14,400 a year: the plates that do the coldest work in a cryopump, at 10 to 20 K. Twelve of them stand in two stacks of six, on either side of the refrigerator, at 16 mm pitch.

Each has two jobs. Argon freezes on bare metal at its outer edge. Hydrogen is caught by a 2 mm layer of charcoal, glued on the side that faces the inlet, and the plate above has to shade that layer from argon coming down.

Datum: the pump's axis and the plate's upper face. The plate is fixed to the flat outer face of an upright copper bracket, 20.5 mm from the axis and 54 mm wide. The bracket has two 2.6 mm holes, 15 mm either side of the middle and 7 mm below the plate's face. Stay within a radius of 70 mm, where a ring above hides the plates from the room's heat.

Copper sheet of 0.8 mm, OFHC and nickel plated, brings the cold out to the edge. At this volume a forming tool pays: the blank is laser cut, one stroke forms rim and tab, then the piece is trimmed and pierced. Holes pierced last stay in place.

The flat has a radius of 56 mm for the charcoal. Beyond it a rim falls at 45 degrees to a radius of 66 mm and ends 11 mm down. That leaves 4.9 mm to the level of the next flat, so gas that comes down steeper than about 22 degrees meets metal before it reaches charcoal that ends at 54 mm. That holds along the round edge only: beside the tab the straight edge has no rim, so steeper gas that enters between the two stacks can still reach the charcoal there. As drawn, the plate misses its shading job on that side. The tab must be widened until it meets the rim at both ends, and beside the bracket it must reach 15 mm down, 1 mm short of the next flat. The charcoal starts 3 mm in from the tab's face, so gas steeper than about 18 degrees then meets metal first. The sensor leads that pass between the stacks must be led clear of the wider tab. Between rims a slot of over 10 mm stays open.

On the straight side a 50 mm wide tab is bent down against the bracket, with two 2.6 mm rivet holes.

The part in CadQuery (millimetres):

```python
"""Half disc."""

from math import cos, radians, sin, sqrt, tan
import cadquery as cq

ARRAY_T, DISH_BEND = 0.8, 2.5
DISC_R = 56
DISC_DROP = 11
BRACKET_X = 20.5
TAB_W = 50
RIVET_Y = (-15, 15)
RIVET_DROP = 7
RIVET_D = 2.6


def dish(r, drop, rim):
    """A flat top of radius r at z = 0 that falls away at 45 degrees, trimmed upright at radius rim."""
    bend_x = r - DISH_BEND * tan(radians(22.5))
    rim_z = r - rim

    def on_bend(radius, angle):
        return bend_x + radius * cos(radians(angle)), -DISH_BEND + radius * sin(radians(angle))

    inner = DISH_BEND - ARRAY_T
    return (
        cq.Workplane("XZ")
        .moveTo(0, 0)
        .lineTo(bend_x, 0)
        .threePointArc(on_bend(DISH_BEND, 67.5), on_bend(DISH_BEND, 45))
        .lineTo(rim, rim_z)
        .lineTo(rim, rim_z - ARRAY_T * sqrt(2))
        .lineTo(*on_bend(inner, 45))
        .threePointArc(on_bend(inner, 67.5), on_bend(inner, 90))
        .lineTo(0, -ARRAY_T)
        .close()
        .revolve(360, (0, 0, 0), (0, 1, 0))
        .intersect(
            cq.Workplane("XY", origin=(edge, 0, 0))
            .box(2 * r, 4 * r, 4 * drop, centered=(False, True, True))
        )
    )


edge, x = BRACKET_X + 3, BRACKET_X + ARRAY_T

# bent tab with its rivet holes
tab = (
    cq.Workplane("XZ")
    .polyline([
        (edge, 0),
        (BRACKET_X, 0),
        (BRACKET_X, -DISC_DROP),
        (x, -DISC_DROP),
        (x, -ARRAY_T),
        (edge, -ARRAY_T),
    ])
    .close()
    .extrude(TAB_W / 2, both=True)
    .edges("<X and >Z")
    .fillet(2 * ARRAY_T)
    .edges(cq.selectors.NearestToPointSelector((x, 0, -ARRAY_T)))
    .fillet(ARRAY_T)
)
rivet_holes = (
    cq.Workplane("YZ", origin=(BRACKET_X, 0, 0))
    .pushPoints([(y, -RIVET_DROP) for y in RIVET_Y])
    .circle(RIVET_D / 2)
    .extrude(ARRAY_T)
)

disc = dish(DISC_R, DISC_DROP, DISC_R + DISC_DROP - 1).union(tab).cut(rivet_holes)

result = disc
```
